Two pivots of a robot's counterbalance cylinder need a cover that also keeps the bearing in; that makes 800 a year. Measure from the outer face of the pivot's eye, which is flat and 112 mm across.

The eye's bore is 80 mm. In it sits a sealed self-aligning bearing, whose outer ring begins 14 mm below the face and must not wander outward. A few hundred newtons push it that way. Four M6 threads lie in the face on a 96 mm circle.

The pin's end moves inside: a 52 mm washer up to 8 mm below the face, and a screw head, 18 mm across, that stands 4 mm above it. Both rock by up to 1° and swing with the arm. The pivot lies outside all guards and gets hosed down.

A hollow spigot does both jobs. It is 79.9 mm across and 14.2 mm long, so it slides into the bore and lands on the bearing's outer ring before the flange can land on the eye. A bearing of this size may be 0.12 mm narrow, and behind a 14 mm spigot its ring could then move outward by as much.

The flange is 110 mm across and 8 mm thick, with four 6.6 mm holes on the 96 mm circle. In the middle rises a closed hat, 80 mm across and 12 mm high. The closed hat would keep any hose water that crept in under the flange. So a bead of sealing compound goes there when the cap is fitted, all the way round and inside the screws, whose holes let water through; it also fills the 0.1 to 0.2 mm that the spigot leaves under the flange.

The cavity is 66 mm wide, which leaves 7 mm around the washer, far more than 1° of rocking takes. It ends 13 mm above the screw head under a 3 mm floor.

The force is small, so 6061 aluminium is strong enough, and it turns quickly from bar. At 800 a year a die would save little on so simple a shape. It is painted outside; the spigot stays bare so that it fits.

CAD program (CadQuery, mm):

```python
"""Balancer cap. z = 0 is the spigot's end, at the bearing; the eye's outer face lies at z = 14, and the hat points to +z.
Sealing compound fills the gap between that face and the flange."""

import cadquery as cq

CLEAR = {3: 3.4, 4: 4.5, 5: 5.5, 6: 6.6, 8: 9, 10: 11, 12: 13.5, 16: 17.5, 20: 22, 24: 25}
LEAD_IN = 0.8  # chamfer on seats and turned edges
NIP = 0.2  # the cap lands on its bearing this much before its flange would on the eye

BEARING_D = 80
EYE_GAP = 4
EYE_WIDTH = 56
SWIVEL_WIDTH = 28
SWIVEL_COLLAR = EYE_GAP + (EYE_WIDTH - SWIVEL_WIDTH) / 2
SWIVEL_DEPTH = EYE_GAP + EYE_WIDTH - SWIVEL_COLLAR  # of the bearing's seat, from the cap's side
CAP_FLANGE = 8

# Its spigot reaches down to the bearing's outer ring.
SPIGOT = SWIVEL_DEPTH - SWIVEL_WIDTH + NIP

cap = (
    cq.Workplane("XY")
    .circle((BEARING_D - 0.1) / 2).extrude(SPIGOT)
    .faces(">Z").workplane().circle(110 / 2).extrude(CAP_FLANGE)
    .faces(">Z").workplane().circle(80 / 2).extrude(12)
    .faces("<Z or >Z").edges().chamfer(LEAD_IN)
    .edges(cq.selectors.RadiusNthSelector(-1)).chamfer(LEAD_IN)
    .faces("<Z").workplane().hole(66, SPIGOT + 17)
    .faces("<Z").edges(cq.selectors.RadiusNthSelector(0)).chamfer(LEAD_IN)
)

cap_holes = (
    cq.Workplane("XY", origin=(0, 0, SPIGOT))
    .polarArray(96 / 2, 45, 360, 4)
    .circle(CLEAR[6] / 2)
    .extrude(CAP_FLANGE)
)

result = cap.cut(cap_holes)
```
